The rear shell of a portable machine bulges into a hollow carrying handle with a hand hole through its upper and lower skin. This part closes the gap between the skins, so that fingers touch no raw edge and don't reach inside. The hole is a slot with round ends, about 130 x 28 mm in the upper skin and 129 x 27 mm in the lower. The skins are curved: their inner faces are some 42 mm apart at the hole's front edge and 26 mm at its rear. Two bosses for 3.5 mm tapping screws stand 75 mm to either side of the hole's middle, 5 mm above mid-height; they end in the plane of the hole's long axis and are reached from the front. The shell itself carries the lift. It lives outdoors in full sun, and 10,000 are wanted yearly.

I make it a ring of ASA, which stands the sun and matches a painted or moulded shell without a coating. The bore is 128 x 26 mm at its waist, slightly smaller than the holes in the skins, so their edges don't stand out toward the fingers. From the waist it opens by 0.6 degrees both up and down, and the outside draws in by the same angle. The mould can therefore part at the waist, and neither half drags.

The wall is 3 mm at the waist and thins a little toward both ends. The ends follow the curve of the skins with 0.5 mm to spare, so the ring goes in without forcing them apart.

The ring ends under the skins, so it doesn't cover the outer edges of their holes. These stand back from the bore by less than 1 mm, and fingers that curl round the handle bear on them with the machine's weight. Left square, they would be the raw edge that fingers mustn't touch, and nothing in the ring could make up for it. I therefore ask the shell's designer to round the outer edges of both holes to 1 mm, with a cutter where the shell's mould can't do it. Until the shell's drawing shows this, that need is missed, and the shell mustn't be made. The ring's own inner rims, at both ends of the bore, are what stands out past the holes' walls, so fingers press on them as well. They are rounded to 1 mm too; the ring's mould can do that, since each half draws off over its own end.

A flat ear on each side reaches its screw boss. The ears are slotted from above, 3.9 mm wide, and the screw sits at the slot's foot. A boss that stands too high finds room in the slot. One that stands too low has only 0.2 mm; beyond that the ring sinks with it, into the 0.5 mm that it has to spare.

The model, in build123d:

```python
"""Grip sleeve. Lines the hand hole between the handle's upper and lower skin.
The hole's middle lies at (0, -183, 413); z is up and -y is the machine's rear, so the screws come from +y."""

import math
from bisect import bisect
from functools import cache
from itertools import accumulate
from build123d import *

WALL = 2.3
RIB = 1.4
DRAFT = 1.0
LARGE_CLEAR = 3.9
SKIRT_Z = 11
DECK_Z = 440
FRONT_CROWN = [(-20, 180), (11, 192), (36, 203), (72, 212), (143, 221), (183, 214), (232, 203), (293, 194), (330, 197), (359, 207), (386, 218), (414, 222), (436, 221), (448, 215), (458, 205), (490, 180)]
FRONT_EDGE = [(-20, 158), (11, 171), (36, 186), (85, 197), (143, 205), (207, 186), (256, 167), (293, 160), (330, 165), (366, 174), (403, 175), (428, 162), (440, 142), (458, 128), (490, 110)]
REAR_CROWN = [(-20, 174), (11, 184), (60, 195), (102, 202), (158, 181), (207, 159), (256, 141), (305, 131), (342, 132), (366, 145), (386, 167), (397, 190), (402, 208), (407, 218), (414, 220), (421, 220), (426, 214), (429, 200), (432, 182), (435, 170), (440, 164), (470, 155)]
REAR_EDGE = [(-20, 163), (11, 173), (102, 192), (158, 167), (207, 142), (256, 120), (305, 109), (342, 109), (366, 125), (386, 153), (397, 174), (406, 184), (416, 178), (426, 160), (433, 143), (440, 130), (470, 112)]
SEAM = [(-20, 106), (335, 106), (366, 108), (392, 115), (416, 125), (440, 138), (460, 140), (490, 140)]
BROW_H = 16
GRIP_W, GRIP_H, GRIP_Y, GRIP_Z = 128, 26, 183, 413
GRIP_SCREW_X, GRIP_SCREW_Z = 75, 418
GRIP_RIM_R = 1  # rounds both ends of the bore, where fingers press


def polar(r, angle, x=0.0, y=0.0):
    return x + r * math.cos(math.radians(angle)), y + r * math.sin(math.radians(angle))


def outline(corners, radius=0.0):
    """A polygon, counterclockwise, with round corners: (x, y) or (x, y, radius). It can be grown or shrunk."""

    def wire(grow=0.0):
        points, turns = [Vector(c[0], c[1]) for c in corners], []
        for k, corner in enumerate(corners):
            a, b = (points[k] - points[k - 1]).normalized(), (points[(k + 1) % len(points)] - points[k]).normalized()
            angle = math.atan2(a.cross(b).Z, a.dot(b))
            out = Vector(a.Y + b.Y, -a.X - b.X).normalized()
            tip, r = points[k] + out * (grow / math.cos(angle / 2)), corner[2] if len(corner) > 2 else radius
            r = r and max(r + grow * math.copysign(1, angle), 0.1)
            back = r * abs(math.tan(angle / 2))
            turns.append((tip - a * back, tip - out * math.copysign(r / math.cos(angle / 2) - r, angle), tip + b * back, r))
        edges = []
        for k, (start, middle, end, r) in enumerate(turns):
            if (start - turns[k - 1][2]).length > 1e-6:
                edges.append(Edge.make_line(turns[k - 1][2], start))
            if r:
                edges.append(Edge.make_three_point_arc(start, middle, end))
        return Wire(edges)

    return wire


def oblong(length, width, radius=0.0, x=0.0, y=0.0, turn=0.0):
    c, s = polar(1, turn)
    return outline([(x + (i * length * c - k * width * s) / 2, y + (i * length * s + k * width * c) / 2) for i, k in ((-1, -1), (1, -1), (1, 1), (-1, 1))], radius)


def prism(shape, z0, z1, grow=0.0, on=Plane.XY):
    return Solid.extrude(Face(on.offset(z0) * shape(grow)), on.z_dir * (z1 - z0))


def drafted(shape, z0, z1, grow=0.0, draft=DRAFT, on=Plane.XY):
    """The outline at z0, drawing in toward z1; a negative draft widens it."""
    return Solid.make_loft([on.offset(z0) * shape(grow), on.offset(z1) * shape(grow - abs(z1 - z0) * math.tan(math.radians(draft)))], ruled=True)


def rib(a, b, z0, z1, thick=RIB, on=Plane.XY):
    """A rib from a to b, its root at z0 and its edge, of that thickness, at z1."""
    return drafted(oblong(math.dist(a, b), thick, 0, (a[0] + b[0]) / 2, (a[1] + b[1]) / 2, math.degrees(math.atan2(b[1] - a[1], b[0] - a[0]))), z1, z0, draft=-0.6, on=on)


def value_at(table, z):
    """The value at z on a smooth curve through the table's rows that never overshoots them."""
    k = min(max(bisect([row[0] for row in table], z) - 1, 0), len(table) - 2)
    rates = [(b[1] - a[1]) / (b[0] - a[0]) for a, b in zip(table, table[1:])]
    lean = [rates[0], *(2 * p * q / (p + q) if p * q > 0 else 0 for p, q in zip(rates, rates[1:])), rates[-1]]
    h = table[k + 1][0] - table[k][0]
    t = (z - table[k][0]) / h
    return (1 + 2 * t) * (1 - t) ** 2 * table[k][1] + t * (1 - t) ** 2 * h * lean[k] + t * t * (3 - 2 * t) * table[k + 1][1] + t * t * (t - 1) * h * lean[k + 1]


def slope(table, z, step=2.0):
    return (value_at(table, z + step) - value_at(table, z - step)) / (2 * step)


def shell_tables(rear):
    return (REAR_CROWN, REAR_EDGE) if rear else (FRONT_CROWN, FRONT_EDGE)


@cache
def shell_body(rear, depth=0.0, past=0.0):
    """All that lies behind the shell's face, taken that deep, and so far past its edges. It faces -y."""
    crown, edge = shell_tables(rear)
    low, high = SKIRT_Z - past, (DECK_Z if rear else DECK_Z + BROW_H + 1) + past
    fine = [low + (high - low) * k / 900 for k in range(901)]
    run = [0, *accumulate(math.hypot(b - a, value_at(crown, b) - value_at(crown, a)) * (2.2 if rear and a > 385 else 1) for a, b in zip(fine, fine[1:]))]
    count, wires = 64 if rear else 36, []
    for k in range(count + 1):
        i = min(bisect(run, run[-1] * k / count) - 1, 899)
        z = fine[i] + (fine[i + 1] - fine[i]) * (run[-1] * k / count - run[i]) / (run[i + 1] - run[i])
        lean = slope(crown, z, 1)
        top, z = value_at(crown, z) - depth / math.hypot(1, lean), z + depth * lean / math.hypot(1, lean)
        seam = value_at(SEAM, z)
        rim = value_at(edge, z) - depth * math.hypot(1, slope(edge, z), 2 * (value_at(crown, z) - value_at(edge, z)) / seam)
        half = 168 if past > 10 else seam + past
        end = top - (top - rim) * (half / seam) ** 2
        curve = Edge.make_bezier((-half, -end, z), (0, end - 2 * top, z), (half, -end, z))
        wires.append(Wire([curve, *Wire.make_polygon([(half, -end, z), (half, -15, z), (-half, -15, z), (-half, -end, z)], close=False).edges()]))
    return Solid.make_loft(wires)


OUT = Plane.XZ
GRIP = oblong(GRIP_W, GRIP_H, GRIP_H / 2, 0, -GRIP_Y)

with BuildPart() as sleeve:
    add([drafted(GRIP, GRIP_Z, GRIP_Z + s * 35, WALL + 0.7, 0.6) for s in (-1, 1)])
    add([drafted(GRIP, GRIP_Z, GRIP_Z + s * 36, 0, -0.6) for s in (-1, 1)], mode=Mode.SUBTRACT)
    add(shell_body(True, WALL + 0.5, 4), mode=Mode.INTERSECT)
    fillet([edge for face in sleeve.faces() for rim in face.inner_wires() for edge in rim.edges()], GRIP_RIM_R)
    for s in (-1, 1):
        add(rib((s * (GRIP_W / 2 + 1.5), WALL / 2 - GRIP_Y), (s * (GRIP_SCREW_X + 5.5), WALL / 2 - GRIP_Y), GRIP_Z, GRIP_SCREW_Z + 4, WALL - 0.2))
        add(prism(oblong(LARGE_CLEAR, 12, LARGE_CLEAR / 2, s * GRIP_SCREW_X, GRIP_SCREW_Z + 6 - LARGE_CLEAR / 2), GRIP_Y - 4, GRIP_Y + 1, on=OUT), mode=Mode.SUBTRACT)

result = sleeve.part
```
